A spraying drone's motor sits across the end of a 50 mm carbon tube, and this part joins them, taking 363 N of thrust and 17 N m about the motor's shaft. From the point on the tube's axis under the shaft, the tube ends 28 mm outboard and a speed controller begins 64 inboard; the motor's foot has M4 threads on a 38 mm radius at 60, 120, 240 and 300 degrees from outboard, and breathes through six 22 mm holes on a 28.5 mm radius. A lamp holder needs M3 threads at the tube's end, 24 mm to each side and 29.5 up, and a nozzle plate needs two M4 threads 42 mm below the axis; the motor's tilt about the tube has to be set exactly and kept, outdoors, on 400 a year.

Carbon tube doesn't like point loads, so I grip it all round with a slit clamp 64 mm long. The 17 N m then presses on the tube with about 400 N near each end. It is milled from 6061, bored, and slit last so that the bore stays round until then.

The ring is 4 mm thick, with a thicker band in the middle. Two M4 screws pinch the lugs below, whose underside also takes the nozzle plate. Friction alone would leave the tilt to chance, so an M4 thread on each side lets a screw pass through the band into a hole in the tube; one part serves both sides of the drone.

The motor stands on a 6 mm deck, open in the middle. A channel 38 mm wide runs under the motor along the tube, 5 mm deep beside the band, and a 24 mm notch opens each side, so air reaches the holes in its foot.

The model, in build123d:

```python
"""Motor mount. A slit clamp for the tube, with four pads for the motor and two lugs for the pinch screws and the nozzle plate."""

import math
from build123d import *

LEAD_IN = 0.5
TUBE_D = 50
TUBE_PAST = 28
MOUNT_X, MOUNT_R, BAND_X, BAND_R = (-36, TUBE_PAST), 29, (-16, 8), 30.5
DECK_Z, DECK_T, DECK_W, DECK_WEB = 34, 6, 78, 51
AIR_W, AIR_NOTCH_W, AIR_NOTCH_Y, AIR_NOTCH_Z = 38, 24, 17, 25.5  # the cooling air's way to the motor: a channel along the deck, and a notch in each side
CLOCK_X, CLOCK_FLAT = -4, 30  # a screw through the band into the tube sets the motor's roll
LUG_W, LUG_Z, SLIT, PINCH_X, PINCH_Z = 22, -42, 4, (-25, 17), -35.5
PLATE_SCREWS = ((-7, 6.5), (7, -6.5))
LAMP_SCREWS, LAMP_THREAD, PLATE_THREAD = ((-24, 29.5), (24, 29.5)), 8, 10
BASE_BOLT_R = 38
BASE_BOLT_ANGLES = (60, 120, 240, 300)
COARSE = {3: 0.5, 4: 0.7, 5: 0.8, 6: 1.0}
CLEAR = {3: 3.4, 4: 4.5, 5: 5.5, 6: 6.6}
SUB = Mode.SUBTRACT
UP, DOWN = (0, 0, 1), (0, 0, -1)


def block(x0, x1, y0, y1, z0, z1, r=0, mode=Mode.ADD):
    """A box between these faces, its upright edges rounded by r."""
    box = Solid.make_box(abs(x1 - x0), abs(y1 - y0), abs(z1 - z0), Plane((min(x0, x1), min(y0, y1), min(z0, z1))))
    add(box.fillet(r, box.edges().filter_by(Axis.Z)) if r else box, mode=mode)


def post(at, way, d, length, mode=Mode.ADD):
    add(Solid.make_cylinder(d / 2, length, Plane(at, z_dir=way)), mode=mode)


def bore(at, way, d, depth):
    post(at, way, d, depth, SUB)


def lead_in(at, way, d):
    """The chamfer at the mouth of a bore."""
    add(Solid.make_cone(d / 2 + LEAD_IN, d / 2, LEAD_IN, Plane(at, z_dir=way)), mode=SUB)


def tapped(at, way, m, depth):
    """A blind metric thread, drilled three pitches deeper."""
    bore(at, way, m, depth)
    bore(at, way, m - COARSE[m], depth + 3 * COARSE[m])


def polar(r, angle):
    return r * math.cos(math.radians(angle)), r * math.sin(math.radians(angle))


with BuildPart() as mount:
    for (x0, x1), r in ((MOUNT_X, MOUNT_R), (BAND_X, BAND_R)):
        with BuildSketch(Plane.YZ.offset(x0)) as section:
            with Locations((0, DECK_Z - DECK_T / 2)):
                Rectangle(DECK_W, DECK_T)
            Rectangle(DECK_WEB, DECK_Z, align=(Align.CENTER, Align.MIN))
            Rectangle(AIR_W, DECK_Z, align=(Align.CENTER, Align.MIN), mode=SUB)
            Circle(r)
            Rectangle(LUG_W, -LUG_Z, align=(Align.CENTER, Align.MAX))
            fillet([v for v in section.vertices() if LUG_Z + 1 < v.Y < DECK_Z - 1 and abs(v.X) < DECK_W / 2 - 1 and abs(v.Y) > 1], 4.5)
        extrude(amount=x1 - x0)
    bore((MOUNT_X[0], 0, 0), (1, 0, 0), TUBE_D, MOUNT_X[1] - MOUNT_X[0])
    lead_in((MOUNT_X[0], 0, 0), (1, 0, 0), TUBE_D)
    block(*MOUNT_X, -SLIT / 2, SLIT / 2, LUG_Z, 0, mode=SUB)
    for s in (1, -1):
        block(-AIR_NOTCH_W / 2, AIR_NOTCH_W / 2, s * AIR_NOTCH_Y, s * DECK_W, AIR_NOTCH_Z, DECK_Z, 6.2, SUB)
        block(*BAND_X, s * CLOCK_FLAT, s * DECK_W, -10, 10, mode=SUB)
        bore((CLOCK_X, 0, 0), (0, s, 0), 4, CLOCK_FLAT)
    for x in PINCH_X:
        bore((x, 0, PINCH_Z), (0, 1, 0), CLEAR[4], LUG_W / 2)
        bore((x, 0, PINCH_Z), (0, -1, 0), 4, LUG_W / 2)
    for x, y in PLATE_SCREWS:
        tapped((x, y, LUG_Z), UP, 4, PLATE_THREAD)
    for angle in BASE_BOLT_ANGLES:
        bore((*polar(BASE_BOLT_R, angle), DECK_Z), DOWN, CLEAR[4], DECK_T)
    for y, z in LAMP_SCREWS:
        tapped((MOUNT_X[1], y, z), (-1, 0, 0), 3, LAMP_THREAD)

result = mount.part
```
